This part holds two filter panels in a pool robot and collects the dirt between them. The owner pulls it out downward to rinse it. Datum: pool floor under the robot's centre; x across, y along the run, z up, in mm.

- Panels: 300 x 170 x 17, upright, between y = ±75.5 and ±92.5, with their feet at z = 27.6. Each has a rubber lip that seals against smooth walls. They slide in from below.
- Water enters from below between the panels and leaves outward. It presses each panel outward with about 100 N.
- A motor housing hangs between the panels, 106 wide along y, down to z = 81.6.
- Goes in through an opening 309.2 (x) by 194.6 (y), whose ledge is at z = 25 to 28.
- Stands on a soft gasket at z = 26.6. Stops above it are at z = 200.
- A lid shuts against the ledge from below and carries the gasket. Five teeth a side on it, at x = 0, ±60 and ±120, stand behind the panels' feet at y = ±92.7, up to z = 36.6. Its ribs reach up into this part: a frame at x = ±146 and y = ±70, up to z = 67, and a rib along y = 0 that is only z = 40 high between x = ±55 and rises to 67 at x = ±100.
- Wet hands must be able to pull it out.
- 30,000 a year.

The motor housing decides the form: two tall pockets joined by a low bridge that passes under it at z = 79. The dirt stays in the room below the bridge and between the panels.

The seal lips need smooth, nearly upright walls, but a moulding this deep needs draft. I use 0.5°: the end gap beside a panel grows from 0.3 mm near the top to 1.8 mm at the foot, which a flexible lip can follow.

Each outer side is one window, 294 mm wide at the foot and a little narrower at the top, so the flow is barely blocked. Its border, with the lid's help at the foot, takes the panel's outward push. Inner lips, 7 mm in from the panel's edge, complete the groove. Draft on both faces thickens them from 1.4 mm at the foot to 4.4 mm at the ceiling, twice the wall. They will leave sinks on the outside there, where nothing seals, and they set the cooling time: about four times that of a 2.2 mm wall. Under the bridge hangs a web 100 mm long and 34 mm deep to pull on.

The top has a 45° chamfer that leads it past the ledge. ABS at 2.2 mm is stiff enough and tough when dropped; inside the robot it is out of the sun.

The model, in build123d:

```python
"""Cartridge."""

import math
from build123d import *

DRAFT = 0.7
SHUT_OFF = 3.3
CORNER_R = 1  # of inside corners
PANEL_LENGTH = 300
PANEL_HEIGHT = 170
PANEL_THICKNESS = 17
PANEL_Y = 75.5
PANEL_PLAY = 0.3
LID_Z = 22
LID_WALL = 2.6
LID_TOP = LID_Z + LID_WALL
FOAM_THICKNESS = 3
FOAM_SQUEEZED = 2
FRAME_WALL, FRAME_DRAFT, FRAME_LEAD, SADDLE_HALF, SADDLE_Z, WINDOW_HALF = 2.2, 0.5, 2.4, 55, 77, 147
FRAME_LIP = 7
FRAME_FOOT, PANEL_Z = LID_TOP + FOAM_SQUEEZED, LID_TOP + FOAM_THICKNESS + PANEL_HEIGHT / 2
FRAME_TOP = PANEL_Z + PANEL_HEIGHT / 2 + PANEL_PLAY + FRAME_WALL
CUT, KEEP = Mode.SUBTRACT, Mode.INTERSECT


def slope(degrees):
    return math.tan(math.radians(degrees))


def mirrored(half):
    """The corners of a symmetric outline, from those of its right half."""
    return [*half, *((-u, *rest) for u, *rest in half[::-1])]


def rectangle(u0, u1, v0, v1, radius=0):
    return [(u0, v0, radius), (u1, v0, radius), (u1, v1, radius), (u0, v1, radius)]


def centred(u, v, radius):
    return rectangle(-u, u, -v, v, radius)


def outline(corners, inset=0.0):
    """A face through corners (u, v, radius) that run anticlockwise, drawn in by inset."""
    points, bends = [Vector(u, v) for u, v, _ in corners], []
    for k, (point, (*_, radius)) in enumerate(zip(points, corners)):
        a, b = (point - points[k - 1]).normalized(), (points[(k + 1) % len(points)] - point).normalized()
        turn = math.atan2(a.cross(b).Z, a.dot(b))
        point += Vector(0, 0, 1).cross(a + b) * (inset / (1 + a.dot(b)))
        reach = max(radius - math.copysign(1, turn) * inset, 0.3) * math.tan(abs(turn) / 2) if radius else 0
        bends.append((point - a * reach, a, point + b * reach))
    edges = []
    for k, (start, heading, end) in enumerate(bends):
        edges.append(Edge.make_line(bends[k - 1][2], start))
        if start != end:
            edges.append(Edge.make_tangent_arc(start, heading, end))
    return Face(Wire(edges))


def prism(corners, z0, z1, draft=DRAFT, inset=0.0, on=Plane.XY):
    """An outline drawn from z0 to z1, narrowing by the draft."""
    if not draft:
        return Solid.extrude(on.offset(z0) * outline(corners, inset), on.z_dir * (z1 - z0))
    ends = (0, z0), (abs(z1 - z0) * slope(draft), z1)
    return Solid.make_loft([on.offset(z) * outline(corners, inset + lean).outer_wire() for lean, z in ends], ruled=True)


def pad(corners, z0, z1, mode=Mode.ADD, **how):
    """Adds a drafted pad or rib to the part, or cuts a pocket."""
    add(prism(corners, z0, z1, **how), mode=mode)


def pocket_end(z):
    """Where the cartridge's drafted end wall lies at that height."""
    return PANEL_LENGTH / 2 + PANEL_PLAY + (FRAME_TOP - z) * slope(FRAME_DRAFT)


def frame_form(depth):
    """The cartridge at that depth under its skin: two pockets, and a saddle between them for the motor box."""
    x = pocket_end(FRAME_FOOT) + FRAME_WALL
    y = x - PANEL_LENGTH / 2 + PANEL_Y + PANEL_THICKNESS
    saddle = prism(mirrored([(SADDLE_HALF, SADDLE_Z + FRAME_WALL, 2), (SADDLE_HALF + 1.3, FRAME_TOP + 10, 0)]), -170, 170, 0, -depth, Plane.YZ)
    return prism(rectangle(-x, x, -y, y, 0 if depth == FRAME_WALL else 3), FRAME_FOOT - depth, FRAME_TOP - depth, FRAME_DRAFT, depth * (1 - slope(FRAME_DRAFT))) - saddle


def frame_windows():
    return [prism(rectangle(-WINDOW_HALF, WINDOW_HALF, *sorted((way * 79, way * 108))), FRAME_FOOT - 1, FRAME_TOP - 9, SHUT_OFF) for way in (-1, 1)]


def cartridge_room():
    """The room in the cartridge, less the inner lips of the panels' grooves and the grip that it is pulled out by; every corner in it is rounded."""
    ceiling, lip = FRAME_TOP - FRAME_WALL, PANEL_LENGTH / 2 - FRAME_LIP
    with BuildPart() as ribs:
        with Locations((0, PANEL_Y - 2.4), (0, 2.4 - PANEL_Y)):
            pad(centred(160, 2.2, 0), ceiling + 1, FRAME_FOOT - FRAME_WALL - 1, draft=FRAME_DRAFT)
        pad(mirrored([(lip + 1.5, 0, 0), (lip, ceiling - FRAME_LIP, 4)]), -PANEL_Y - 1, PANEL_Y + 1, CUT, draft=0, on=Plane.XZ)
        pad(centred(50, 1.2, 1), SADDLE_Z + 1, SADDLE_Z - 34, draft=FRAME_DRAFT)
    form = frame_form(FRAME_WALL).solid()
    ends = [e for way in (0, -1) for e in form.faces().sort_by(Axis.X)[way].edges() if e.center().Z > FRAME_FOOT]
    form = form.fillet(CORNER_R, [*ends, *form.edges().filter_by(Axis.X).group_by(Axis.Z)[-1]])
    room = (form - ribs.part).solid()
    return room.fillet(CORNER_R, [e for e in room.edges() if e.center().Z > FRAME_FOOT and all(skin.distance_to(e @ 0.5) < 0.01 for skin in (form.shell(), Compound(ribs.faces())))])


x = pocket_end(FRAME_TOP) + FRAME_WALL - FRAME_LEAD
y = x - PANEL_LENGTH / 2 + PANEL_Y + PANEL_THICKNESS
with BuildPart() as part:
    add(frame_form(0))
    pad(rectangle(-x, x, -y, y), FRAME_TOP, 0, KEEP, draft=-45)  # a chamfer wider than the lid's ledge leads it in
    add([cartridge_room(), *frame_windows()], mode=CUT)

result = part.part
```
